The top cover is the upper skin of a robotic mower's floating shell, and everything else in the shell hangs from it. Datum: x from the drive axle to the tail, y from the centreline, z from the lawn.

3.9 mm screws come from below, seats at (x, ±y, z):
- four ball sockets: (-260, 94), (-226, 94), (69, 126), (103, 126), all at z 245
- nose: (-285, 64, 250), (-204, 132, 260.6)
- side panels: (-142, 226, 172), (118, 212, 238)
- rear bumper: (148, 50), (146, 136), (86, 159), all at z 231
- console surround: (-164, 100, 268), (0, 118, 257)

The console needs an opening from x -205 to 123, up to 119 to each side. Wheels reach z 250 at y 196 to 236. A 10 × 5 mm magnet hangs at (30, -126), underside at z 194. The console's hood stands at y ±99 at x 114, z 212; it must stop the shell within 9 mm sideways. Sun, rain, 50 N bumps. 15,000 a year.

Years of sun on a pale, visible skin point to ASA, moulded at 3.5 mm.

The surface runs straight between crease lines and is blended across each. The creases stiffen a large thin cover, and its two fenders sweep up and over the wheels.

All 26 screw bosses hang from the inside and are cored from below, so no screw shows on top and the mould needs no slides for them. Each is 7.8 mm across at its mouth with a 3.12 mm pilot for a thread-forming screw.

A hollow post to the left of the console carries the magnet down at z 194. At x 114 two ribs end 107 mm from the centreline. They meet the hood after 8 mm of sideways travel.

The console's opening has sloping edges, which leave the mould freely. A 1.8 mm recess ahead of it takes the badge.

The model, in build123d:

```python
"""Top cover. The hump round the console, and two fenders whose bevels sweep up and over the wheels."""

from functools import cache
from math import copysign, cos, radians, sin, tan
from build123d import *

WALL = 3.5
DRAFT, PIN_DRAFT = 1.0, 0.6
BLEND = 6
COVER = (
    # middle, corner of the brow, rim of the well, shoulder of the hump
    (60, (-334, 0, 225), (-332, 0, 255.5, 3), (-271, 0, 281, 26), (-208, 0, 295.5), (62, 0, 273.5), (133, 0, 267.5), (186, 0, 232.5)),
    (9, (-334, -86, 225), (-332, -78, 255, 3), (-271, -74, 278, 26), (-208, -68, 295), (62, -40, 273.5), (133, -36, 267.5), (186, -40, 232.5)),
    (7, (-199, -180, 225), (-191, -174, 265, 3), (-156, -150, 277, 18), (-120, -124, 288), (64, -112, 273), (133, -68, 267.5), (186, -70, 232.5)),
    (9, (-187, -193, 210), (-180, -185, 251, 3), (-146, -176, 257, 15), (-110, -165, 264, 9), (88, -128, 261), (140, -85, 263), (186, -88, 232.5)),
    # valley, crest of the fender, outer edge of its bevel, hem
    (6, (-167, -226, 152), (-150, -226, 188, 3), (-131, -200, 220, 15), (-111, -176, 251, 12), (95, -138, 253), (146, -100, 259), (186, -106, 232.5)),
    (5, (-176, -254, 143), (-153, -248, 170, 3), (-118, -239, 210, 15), (-61, -225, 277, 32), (76, -221, 269, 16), (140, -168, 263), (186, -158, 232.5)),
    (5, (-149, -269, 143), (-126, -266, 165, 3), (-84, -261, 205, 15), (-26, -254, 261, 32), (80, -252, 259, 22), (148, -186, 255), (188, -174, 229)),
    (5, (-120, -272, 115), (-100, -271, 122, 3), (-62, -269, 135, 15), (-10, -266, 160, 32), (132, -257, 208, 22), (182, -208, 206), (204, -186, 205)),
)
COVER_SEAM = ((-166, 176), (-1, 185), (20, 227), (146, 251), (173, 233), (182, 243))
LIP = ((-340, 251), (-244, 256.5), (-243, 230))
UPPER_TRIM = (LIP[1], (-190, 261), (-154, 192), (-153, 177), (-170, 176.5), (-207, 244.5), (-243, 241.4))
WELL = ((-205, -67), (-116, -119), (62, -106), (123, -66))
WELL_DEPTH, WELL_LEAN = 32, 12
BADGE, BADGE_RECESS = ((-290, -42), (-280, -56), (-260, -52), (-258, -40)), 1.8
BIG = (3.9, 3.12, 4.4, 7.8)
DECK_SCREW, TRIM_SCREW = (-285, -64, 250), (-204, -132, 260.6)
PANEL_SCREWS = ((-142, -226, 172), (118, -212, 238))
TAIL_SCREWS = ((148, -50, 231), (146, -136, 231), (86, -159, 231))
WELL_SCREWS = ((-164, -100, 268), (0, -118, 257))
LID_Z = 190
MOUNTS = ((-243, -94), (86, -126))
MOUNT_EARS = 17
BALL_Z = 51.5
BUMPS, BUMP_Z, BUMP_MAGNET = ((-292, 0), (30, -126)), 4, (10, 5)  # a collision sensor at each end, so that no turn of the shell goes unseen
REAR_STOP = (114, -107, 212)  # inner lower corner of the ribs that meet the hood after 8, before a side panel reaches its wheel


def mirrored(half):
    """The whole outline of a plan whose left half is given from front to back."""
    return [*half, *((x, -y) for x, y in reversed(half) if y)]


def pairs(*spots):
    """Each spot on the left and its twin on the right."""
    return [(x, side * y, *rest) for x, y, *rest in spots for side in ((1, -1) if y else (1,))]


def pitched(x, z, slope):
    """A plane through (x, z) that rises toward the tail by slope; plans are drawn on it with their own x."""
    return Plane((0, 0, z - x * tan(radians(slope))), x_dir=(cos(radians(slope)), 0, sin(radians(slope))), z_dir=(-sin(radians(slope)), 0, cos(radians(slope))))


@cache
def skin(creases, inset=0.0):
    """The control points of a skin: each knee, and eight round it where its blends run out; inset takes that much off."""
    left = [[(Vector(x, y, z), (*more, BLEND)[0], (*more[1:], width)[0]) for x, y, z, *more in knees] for width, *knees in creases]
    lines = left[::-1] + [[(Vector(p.X, -p.Y, p.Z), *blends) for p, *blends in line] for line in left if line[0][0].Y]

    def control(i, di, k, dk):
        knee, length, width = lines[i][k]
        u = di and min(width / (lines[i + di][k][0] - knee).length, 0.45)
        v = dk and min(length / (lines[i][k + dk][0] - knee).length, 0.45)
        normals, mitre = [], Vector()
        for si in [di] if di else [s for s in (-1, 1) if 0 <= i + s < len(lines)]:
            for sk in [dk] if dk else [s for s in (-1, 1) if 0 <= k + s < len(lines[i])]:
                aside, along = lines[i + si][k][0] - knee, lines[i][k + sk][0] - knee
                twist = lines[i + si][k + sk][0] - knee - aside - along
                normals.append((along + twist * u).cross(aside + twist * v).normalized() * si * sk)
        for _ in range(20 if inset else 0):
            mitre += sum((n * (1 - n.dot(mitre)) for n in normals), Vector()) / len(normals)
        return knee + aside * u + along * v + twist * u * v - mitre * inset

    def stations(count):
        return [(n, d) for n in range(count) for d in ((-1, 0, 1) if 0 < n < count - 1 else (0,))]

    return [[control(*i, *k) for k in stations(len(lines[0]))] for i in stations(len(lines))]


def between(outer, inner):
    """The solid between two skins, which run straight from crease to crease and are blended across each."""
    def spans(points):
        return [points[n:n + count] for k in range(0, len(points), 3) for n, count in ((k, 2), (k + 1, 3)) if n + count <= len(points)]

    def hems(grid):
        return grid[0], grid[-1], [line[0] for line in grid], [line[-1] for line in grid]

    grids = [outer, inner, *zip(hems(outer), hems(inner))]
    return Solid(Shell([Face.make_bezier_surface(patch) for grid in grids for strip in spans(grid) for patch in zip(*map(spans, strip))]))


def layer(creases, outer=0.0, inner=WALL):
    """A skin thickened from one inset to another."""
    return between(skin(creases, outer), skin(creases, inner))


@cache
def lump(creases, inset=0.0, base=Plane.XY):
    """All that lies between a skin and a plane."""
    grid = skin(creases, inset)
    return between(grid, [[p.project_to_plane(base) for p in line] for line in grid])


def rounded(corners, radius=0.0, inset=0.0):
    """A polygon with round corners, drawn in by inset."""
    points = [Vector(*c) for c in corners]
    way = copysign(1, sum(a.cross(b).Z for a, b in zip(points, points[1:] + points[:1])))
    arcs, ends = [], []
    for before, corner, after in zip(points[-1:] + points, points, points[1:] + points[:1]):
        a, b = (corner - before).normalized(), (after - corner).normalized()
        na, nb = (Vector(-v.Y, v.X) * way for v in (a, b))
        side, mitre = copysign(1, a.cross(b).Z * way), (na + nb) / (1 + na.dot(nb))
        centre, r = corner + mitre * side * radius, side * radius - inset
        ends.append((centre - na * r, centre - nb * r) if radius else (corner + mitre * inset,) * 2)
        arcs.append([Edge.make_three_point_arc(ends[-1][0], centre - mitre.normalized() * r, ends[-1][1])] if radius else [])
    return Face(Wire([e for arc, p, q in zip(arcs, ends, ends[1:] + ends[:1]) for e in (*arc, Edge.make_line(p[1], q[0]))]))


def stepped(corners, radius, steps, inset=0.0, at=Plane.XY):
    """A plan with round corners, lofted straight through steps of (height, inset)."""
    return Solid.make_loft([at.offset(z) * rounded(corners, radius, d + inset).outer_wire() for z, d in steps], ruled=True)


def drafted(corners, z0, z1, radius=0.0, draft=DRAFT, inset=0.0, at=Plane.XY):
    """A plan at z0 that narrows by its draft on the way to z1."""
    return stepped(corners, radius, ((z0, 0), (z1, abs(z1 - z0) * tan(radians(draft)))), inset, at)


def across(outline, y0=-300, y1=300, inset=0.0, radius=0.0):
    """A side outline (x, z), drawn through from y0 to y1."""
    return Solid.extrude(Plane.XZ.offset(-y0) * rounded(outline, radius, inset), (0, y1 - y0, 0))


def cone(x, y, z0, z1, d, draft=0.0):
    """A round of diameter d at z0 that widens by its draft on the way to z1."""
    at, h = Plane((x, y, z0), x_dir=(1, 0, 0), z_dir=(0, 0, z1 - z0)), abs(z1 - z0)
    return Solid.make_cone(d / 2, d / 2 + h * tan(radians(draft)), h, at) if draft else Solid.make_cylinder(d / 2, h, at)


def pilot(x, y, seat, root, screw=BIG):
    return cone(x, y, seat, root, screw[1], -PIN_DRAFT)


def boss(x, y, seat, root, screw=BIG, cored=None):
    """A screw boss with its mouth at seat, cored down to the wall that it grows from, or only so deep."""
    return cone(x, y, seat, root, screw[3], PIN_DRAFT) - pilot(x, y, seat, seat + cored if cored else root, screw)


def rib(a, b, root, tip, thick=2.0):
    """A rib from a to b in plan, thick at its tip, with draft toward its root."""
    a, b = Vector(*a), Vector(*b)
    side = Vector(a.Y - b.Y, b.X - a.X).normalized() * thick / 2
    return drafted([tuple(p)[:2] for p in (a - side, b - side, b + side, a + side)], tip, root, 0, -PIN_DRAFT)


HUMP_TOP = pitched(-208, 295, -4.6)
BELOW_COVER = [(-400, 0), (-400, 163), *COVER_SEAM, (260, COVER_SEAM[-1][1]), (260, 0)]


def well_throat():
    return stepped(mirrored(WELL), 18, ((-WELL_DEPTH, WELL_LEAN), (3, -1)), at=HUMP_TOP)


def socket_screws():
    return [(x + side * MOUNT_EARS, y, LID_Z + BALL_Z + WALL) for x, y in pairs(*MOUNTS) for side in (-1, 1)]


def magnet_post(x, y, root):
    """Hangs from the shell and holds a magnet over a collision sensor."""
    d, thick, tip = *BUMP_MAGNET, LID_Z + BUMP_Z
    return cone(x, y, tip, root, d + 3.4, PIN_DRAFT) - cone(x, y, tip, tip + thick, d + 0.15) - cone(x, y, tip, root, d - 0.6, -PIN_DRAFT)


screws = pairs(DECK_SCREW, TRIM_SCREW, *PANEL_SCREWS, *TAIL_SCREWS, *WELL_SCREWS) + socket_screws()
stops = [rib((x, y), (x, 1.2 * y), 280, z, 1.8) for x, y, z in pairs(REAR_STOP)]
with BuildPart() as part:
    add(layer(COVER))
    add([across(BELOW_COVER), across([(-340, 120), LIP[0], *UPPER_TRIM[:4], (-150, 120)]), well_throat()], mode=Mode.SUBTRACT)
    add(drafted(mirrored(BADGE), 260, 290, 2, -DRAFT) - lump(COVER, BADGE_RECESS), mode=Mode.SUBTRACT)
    add(Compound([*(boss(*s, s[2] + 50) for s in screws), *stops, magnet_post(*BUMPS[1], 280)]) & lump(COVER, WALL / 2))

result = part.part
```
